First gear in the wheel drive of a light indoor rover. It sits on the motor's shaft and turns at up to 48,000 rpm, so mass and noise matter.

Datum: the front face of the motor can, z along the shaft.

- Shaft: 0.8, knurled, ending at z 4.0. A bearing nose 2.2 across stands up to z 0.5.
- Mating gear: 48 teeth, module 0.4, 20 degrees, shift -0.4, axis 11.4 away, face from z 1.5 to 2.9, with 0.15 of play either way.
- Another gear passes across the end of the shaft at z 4.45.

The motor gives 0.44 mN m at most, with starts and reversals all the time. There's no room for a screw or a clip. 400,000 a year.

The centre distance leaves 9 teeth at module 0.4. So few teeth would have thin roots, so they are shifted out by +0.4, which also matches the mate. The tips are shortened to 0.9 of the module.

The load is small: 0.44 / 1.8 = 0.24 N at the pitch circle. PA6 takes the reversals and runs more quietly than metal at this speed. It is a plain moulding with no slides.

It grips by a press fit. The bore is 0.78 on the 0.8 shaft, and the knurl bites into the plastic. About 1.07 of material remains between bore and tooth root, enough to hold the squeeze. Both ends have a lead-in, so it can go on either way round.

The length of 2.8 runs from z 0.9 to 3.7. That clears the motor's nose by 0.4, covers the mating face with its play, and stays short of the gear beyond.

The model, in FreeCAD:

```python
"""Motor pinion. z = 0 is its end toward the motor, 0.9 in front of the can's face."""

import math
import FreeCAD as App
import Part
from FreeCAD import Vector

SMALL_PINION = (0.4, 9, 0.4, 0.9)
PRESSURE_ANGLE = 20
BACKLASH = 0.2  # in modules, for a pair


def tip_radius(teeth):
    module, count, shift, addendum = teeth
    return module * (count / 2 + shift + addendum)


def polar(radius, angle):
    return Vector(radius * math.cos(math.radians(angle)), radius * math.sin(math.radians(angle)), 0)


PINION_L = 2.8
DRIVE_MOTOR = (6, 12, 0.8, 4, 2.2)
PINION_FIT = 0.02


def gear_outline(teeth):
    """A spur gear with one tooth on +x; each flank is an arc through three points of the involute."""
    module, count, shift, _ = teeth
    alpha = math.radians(PRESSURE_ANGLE)
    base, root, tip = module * count / 2 * math.cos(alpha), module * (count / 2 + shift - 1.25), tip_radius(teeth)
    start = max(base, root)

    def half(radius):
        roll = math.acos(base / radius)
        thickness = math.pi / 2 + 2 * shift * math.tan(alpha) - BACKLASH / 2
        return math.degrees(thickness / count + math.tan(alpha) - alpha - math.tan(roll) + roll)

    radii, pitch, edges = (start, (start + tip) / 2, tip), 360 / count, []
    for k in range(count):
        rise, fall = ([polar(r, k * pitch + way * half(r)) for r in radii] for way in (-1, 1))
        edges += [
            Part.Arc(*rise).toShape(),
            Part.LineSegment(rise[-1], fall[-1]).toShape(),
            Part.Arc(*fall[::-1]).toShape(),
        ]
        gap = [k * pitch + half(start), (k + 1) * pitch - half(start)]
        corners = [polar(r, a) for r, a in ((start, gap[0]), (root, gap[0]), (root, gap[1]), (start, gap[1]))]
        edges += [Part.LineSegment(a, b).toShape() for a, b in zip(corners, corners[1:]) if a.distanceToPoint(b) > 1e-6]
    return Part.Face(Part.Wire(edges))


def bore_with_lead_in(diameter, length, lead=0.2):
    """A bore from z = 0 to length, with a lead-in at both ends."""
    r = diameter / 2
    points = [(0, 0), (r + lead, 0), (r, lead), (r, length - lead), (r + lead, length), (0, length), (0, 0)]
    profile = Part.Face(Part.makePolygon([Vector(x, 0, z) for x, z in points]))
    return profile.revolve(Vector(0, 0, 0), Vector(0, 0, 1), 360)


gear = gear_outline(SMALL_PINION).extrude(Vector(0, 0, PINION_L))
gear = gear.cut(bore_with_lead_in(DRIVE_MOTOR[2] - PINION_FIT, PINION_L))

result = gear
Part.show(result)
```
